Needed: 400 pistons a year for a double-acting air cylinder with a very short stroke. Datum: the piston's underside on the axis, at its lowest position, z up.
- Anodised 50 mm bore, full size from z 1.2 mm up. An air hole opens through its wall at z 11 to 13 mm, and the seal must never cross it.
- Travel 5.7 mm, from a stop ring 16 to 22 mm across below to a flat roof at z 14.2 mm.
- A steel stem, 11.94 mm across, comes from above and ends at z 5 mm, with an M6 thread in its end. It is guided elsewhere and has to carry the piston. There is room for a screw head 14.5 mm across below.
- 7 bar from either side: 1,374 N up, 1,295 N down, with no leak past the stem's joint.
- Magnetic switches 37.3 mm from the axis must sense it, however it is turned.

Travel and roof fix the height: 14.2 − 5.7 = 8.5 mm. I turn it from 6061-T6, which doesn't shield magnets, and hard anodise it.

The stem carries it, so the rim is 49.6 mm and stays off the bore; only the O-ring touches. Its groove, 45.8 mm across, squeezes a 2.5 mm cord by 16%. It lies from z 1.6 to 4.9 mm, so even at the top of the stroke it stays below the air hole.

Above the 6.5 mm rim the piston steps in to 45 mm, which gives the upper air somewhere to go at the end of the stroke. Only a 22 mm centre touches the roof.

A 12 mm socket, 3.5 mm deep, centres the stem. Underneath, a shallow seat locates a bonded seal under the M6 screw. Six pockets on a 17 mm radius hold 8 x 5 mm disc magnets, evenly spaced so that the angle doesn't matter.

The model, in build123d:

```python
"""Piston."""

import math
from build123d import *

JAW_STROKE, RAMP_ANGLE = 4, 35  # the stem ends in a wedge, whose ramps at 35 degrees to the axis move each of two jaws by 4 mm
STROKE = round(JAW_STROKE / math.tan(math.radians(RAMP_ANGLE)), 2)  # of the piston
BORE_D = 50
BORE_H = 19
ROD_D = 12
PISTON_Z, PISTON_PLAY, PISTON_RIM = 4.8, 0.4, 6.5  # the stem carries the piston, so that its rim stays off the bore
PISTON_H = BORE_H - PISTON_Z - STROKE
PISTON_GROOVE_D = 45.8
PISTON_GROOVE_W = 3.3
CROWN_D, CROWN_H = 45, 7.5
MAGNET_D, MAGNET_H, MAGNET_R, MAGNET_COUNT, GLUE_GAP = 8, 5, 17, 6, 0.1  # like poles up: 5 mT at the switches at any turn of the piston
MAGNET_ANGLES = [k * 360 / MAGNET_COUNT for k in range(MAGNET_COUNT)]
STOP_D, SOCKET_DEPTH, WASHER_SEAT_D, WASHER_SEAT_DEPTH = 22, 3.5, 11.5, 0.5
PISTON_SCREW_D = 6
CLEAR = {3: 3.4, 4: 4.5, 6: 6.4}  # ISO 273; M6 of the fine series, so that the bonded seal's lip is carried all round
EDGE, BREAK = 0.5, 0.3  # lead-in chamfer, broken edge


def polar(radius, angle, z=0):
    return radius * math.cos(math.radians(angle)), radius * math.sin(math.radians(angle)), z


r, crown, socket, hole = (BORE_D - PISTON_PLAY) / 2, CROWN_D / 2, ROD_D / 2, CLEAR[PISTON_SCREW_D] / 2
pocket = MAGNET_D / 2 + GLUE_GAP
with BuildPart() as piston:
    # Rim with the seal's groove, crown, stop, the stem's socket and the bonded seal's seat
    with BuildSketch(Plane.XZ):
        Polygon((WASHER_SEAT_D / 2, 0), (r - EDGE, 0), (r, EDGE), (r, PISTON_RIM - EDGE), (r - EDGE, PISTON_RIM), (crown, PISTON_RIM),
                (crown, CROWN_H - BREAK), (crown - BREAK, CROWN_H), (STOP_D / 2, CROWN_H), (STOP_D / 2, PISTON_H), (socket + EDGE, PISTON_H),
                (socket, PISTON_H - EDGE), (socket, PISTON_H - SOCKET_DEPTH), (hole, PISTON_H - SOCKET_DEPTH),
                (hole, WASHER_SEAT_DEPTH), (WASHER_SEAT_D / 2, WASHER_SEAT_DEPTH), align=None)
        with Locations((PISTON_GROOVE_D / 2, PISTON_RIM / 2)):
            Rectangle(r, PISTON_GROOVE_W, align=(Align.MIN, Align.CENTER), mode=Mode.SUBTRACT)
    revolve(axis=Axis.Z)
    with Locations([polar(MAGNET_R, a, CROWN_H) for a in MAGNET_ANGLES]):
        CounterSinkHole(pocket, pocket + BREAK, MAGNET_H, 90)

result = piston.part
```
